- Closes the round underside of a control handle's head, where fingers rest; it comes off to reach the keys' circuit board.
- Opening: 47 mm across, with a plain edge. The outside must end up flush.
- Behind it stand four metal spacers, 4.5 across, on a 42.2 circle, on the diagonals. Each takes one M2 countersunk screw with a 3.8 head.
- Spacer ends lie 2 mm inside the head's outer face.
- Visible and handled daily, in salt air; a hand may press on it with 50 N.
- 100 a year.

With the spacers ending 2 mm inside the outer face, a flat 2 mm disc lies flush and needs no rim or step. It is laser cut from 6061-T6 sheet. A 46.8 diameter leaves 0.1 all round in the opening, enough to lift it out.

The four holes are 2.2, with countersinks milled to 4 across. These go 1.2 deep and leave 0.8 of straight hole, so the screws clamp solid metal onto the spacers. The heads lie 0.1 below the surface and do not scratch the fingers. Outside each countersink, 0.3 of metal remains to the disc's edge.

The disc has no thread or close fit, so it is anodised black all over, which protects it against sweat and salt.

The model, in build123d:

```python
"""Handle cover. Its outer face is z = 0 and looks up."""

import math
from build123d import *

DOWN = (Align.CENTER, Align.CENTER, Align.MAX)
CLEAR = {1.6: 1.8, 2: 2.2, 2.5: 2.7, 3: 3.4}
SINK_M2 = 4
RIM_M2 = 0.3  # an ISO 7046 M2 head is a cone of 4.4, trimmed to 3.8: its rim, and its countersink's, is this high
HEAD_PCD = 42.2
HANDLE_COVER_D, HANDLE_COVER_T = 46.8, 2


def polar(radius, angle):
    return radius * math.cos(math.radians(angle)), radius * math.sin(math.radians(angle))


def four(pcd):
    """Four places on the diagonals."""
    return [polar(pcd / 2, 45 + 90 * i) for i in range(4)]


def turned(points):
    """A solid of revolution about z from (radius, z) corners."""
    with BuildPart() as part:
        with BuildSketch(Plane.XZ):
            Polygon(*points, align=None)
        revolve(axis=Axis.Z)
    return part.part


def countersunk_hole(d, sink, depth, rim=0):
    """A clearance hole with a 90 degree countersink that starts rim deep, from z = 0 downward."""
    r = CLEAR[d] / 2
    return turned([(0, 0), (0, -depth), (r, -depth), (r, r - sink / 2 - rim), (sink / 2, -rim), *[(sink / 2, 0)] * (rim > 0)])


hole = countersunk_hole(2, SINK_M2, HANDLE_COVER_T, RIM_M2)
with BuildPart() as cover:
    Cylinder(HANDLE_COVER_D / 2, HANDLE_COVER_T, align=DOWN)
    with Locations(*four(HEAD_PCD)):
        add(hole, mode=Mode.SUBTRACT)

result = cover.part
```
